On top of a trailer mover sits a ball joint that takes 1.76 kN of pull and 2.94 kN of nose weight; design the housing that holds it on its 4 mm steel base plate. Both loads act on the tower's top, 98 mm above the ball's centre. Measured from the ball's centre, the plate's top is 29 mm below. The 36 mm ball lies in a plastic seat and under a retaining ring, both 47.9 mm across, the ring ending 16 mm above the centre. Four M8 set screws, 10 mm long with a 4 mm dog, press into the ring's 40 mm groove at right angles, 9.5 mm above the centre. At 12 degrees of tilt the tower's foot lands between 24.3 and 29 mm from the axis, level with the ring's top, and must be stopped there. Outdoor use; 1,500 a year.

The seat and ring set a 48 mm bore, and the screws set the wall. A dog that reaches the 20 mm radius of the groove on a 10 mm screw ends at 30 mm, so an outside of 60 mm lets each screw sit flush, with 6 mm of thread in the wall.

The housing is turned from S355, which welds to the base plate without preheating at this thickness. It is 45 mm high. While the tower swings freely, the ball passes the pull on at its centre, 29 mm above the plate, and the weld takes 1,760 N × 29 mm = 51 N m. Against the stop the tower is a lever: its top is then 98 mm × cos 12° + 29 mm = 125 mm above the plate and 98 mm × sin 12° = 20 mm off the axis, so the weld takes 1,760 N × 125 mm + 2,940 N × 20 mm = 279 N m. The fillet runs all round and spreads the foot to 69 mm. With a throat of 3 mm it bears 279,000 N mm / (π × 30² × 3 mm³) = 33 N/mm² in bending, which is little for S355.

The top is flat and ends level with the ring. With its edges broken it leaves a land from 24.5 to 29 mm radius, just where the tower's foot comes down, so the stop is a face and not an edge. The bore has a 0.5 mm lead-in for seat and ring.

The model, in build123d:

```python
"""Socket."""

from build123d import *

LEAD_IN = 0.5
DECK_Z = 164
BALL_Z = 197
BASE_T = 4
SOCKET_D, SOCKET_BORE, SOCKET_TOP, SOCKET_FOOT = 60, 48, 213, (69, 4.5)
GRUB_Z = 206.5
SOCKET_Z0 = DECK_Z + BASE_T - BALL_Z
SOCKET_Z1 = SOCKET_TOP - BALL_Z


def outline(points, radius=0):
    """A sketch of a polygon with rounded corners."""
    with BuildSketch() as sketch:
        with BuildLine():
            Polyline(*points, close=True)
        make_face()
        if radius:
            fillet(sketch.vertices(), radius)
    return sketch.sketch


def half_section(points):
    """A profile of (radius, z) points, to be revolved about Z."""
    return Plane.XZ * outline(points)


r, bore, (foot, rise) = SOCKET_D / 2, SOCKET_BORE / 2, SOCKET_FOOT
with BuildPart() as socket:
    revolve(half_section([(bore, SOCKET_Z0), (foot / 2, SOCKET_Z0), (foot / 2, SOCKET_Z0 + 0.5), (r, SOCKET_Z0 + rise), (r, SOCKET_Z1 - 1), (r - 1, SOCKET_Z1), (bore + LEAD_IN, SOCKET_Z1), (bore, SOCKET_Z1 - LEAD_IN)]))
    with Locations(Plane.YZ.shift_origin((0, 0, GRUB_Z - BALL_Z)), Plane.XZ.shift_origin((0, 0, GRUB_Z - BALL_Z))):
        Cylinder(8 / 2, foot, mode=Mode.SUBTRACT)  # M8

result = socket.part
```
